Two identical clamps, one at each end, hold a rangefinder's circuit board against its holder. Datum: the middle of the board's back, x along the board, z the way it looks, mm.

The board is 45 x 20 and 1.6 thick, and lies on the holder's flat front at z 0. Its two round cans, 16 across and 12.3 high, stand at x ±13 and must look out freely. A crystal stands on the board near x 0. The holder has M3 threads at x ±27. Its outline is 25 high as far as x ±23 and then runs to a point near ±32; the clamp should stay inside that.

The whole rangefinder weighs about 10 g, so the clamp has only to keep it from rattling or slipping out when the robot is knocked. It works indoors. We use 600 a year.

A small plate with a step in it is enough: PETG, printed solid on its outer face, so the step for the board opens upwards.

The clamp is 4 mm thick. A 1.3 mm deep recess takes the board's end, with 0.2 mm of play beyond it, and leaves 2.7 mm of plastic over the board. A recess as deep as the board wouldn't squeeze it: a 1.6 mm board may be 10% thinner, 1.44 mm, and would then have 0.16 mm of play and rattle. At 1.3 mm even that board stands 0.14 mm out of the recess, and the thickest, 1.76 mm, stands out 0.46 mm. So the clamp rests on the board's end and on its own tip, leaning by less than 3°, and the screw between them always presses the board's end onto the holder right beneath it, which doesn't bend the board.

It starts at x 14, just past the can's middle, well away from the crystal. A round cut with 0.3 mm of play fits the can's outer half, and the corners on either side of it reach over the board and keep it from coming out.

The clamp is 20 mm high and follows the holder's point with a rounded tip. One countersunk M3 screw at x 27 holds it. It is the same above and below its centre line, so the piece turned half round fits the other end.

CAD program (build123d, mm):

```python
"""Rangefinder clamp. The origin is at the middle of the rangefinder's back, and z points the way it looks."""

from build123d import *

BOTTOM = (Align.CENTER, Align.CENTER, Align.MIN)
m3_clear = 3.4
m3_sink = 6.3
sonar_l = 45
sonar_t = 1.6
clamp_squeeze = 0.3  # the recess is so much shallower than the board, which may be 0.16 thinner
transducer_d = 16
transducer_pitch = 26
holder_l = 67
holder_shoulder = 23
holder_tip_r = 5
clamp_screw_x, clamp_t, clamp_from, clamp_h = 27, 4, 14, 22


def pointed_outline(height):
    """The outline of the holder and its clamps, about the rangefinder's middle."""
    with BuildSketch() as sketch:
        half = [(holder_shoulder, -height / 2), (holder_l / 2, 0), (holder_shoulder, height / 2)]
        Polygon(*half, *[(-x, -y) for x, y in half], align=None)
        fillet([v for v in sketch.vertices() if abs(v.Y) < 0.01], holder_tip_r)
    return sketch.sketch


with BuildPart() as clamp:
    with BuildSketch():
        add(pointed_outline(clamp_h + 2))
        with Locations((clamp_from, 0)):
            Rectangle(holder_l, clamp_h - 2, align=(Align.MIN, Align.CENTER), mode=Mode.INTERSECT)
        with Locations((transducer_pitch / 2, 0)):
            Circle(transducer_d / 2 + 0.3, mode=Mode.SUBTRACT)
    extrude(amount=clamp_t)
    Box(sonar_l + 0.4, clamp_h, sonar_t - clamp_squeeze, align=BOTTOM, mode=Mode.SUBTRACT)
    with Locations((clamp_screw_x, 0, clamp_t)):
        CounterSinkHole(m3_clear / 2, m3_sink / 2, counter_sink_angle=90)

result = clamp.part
```
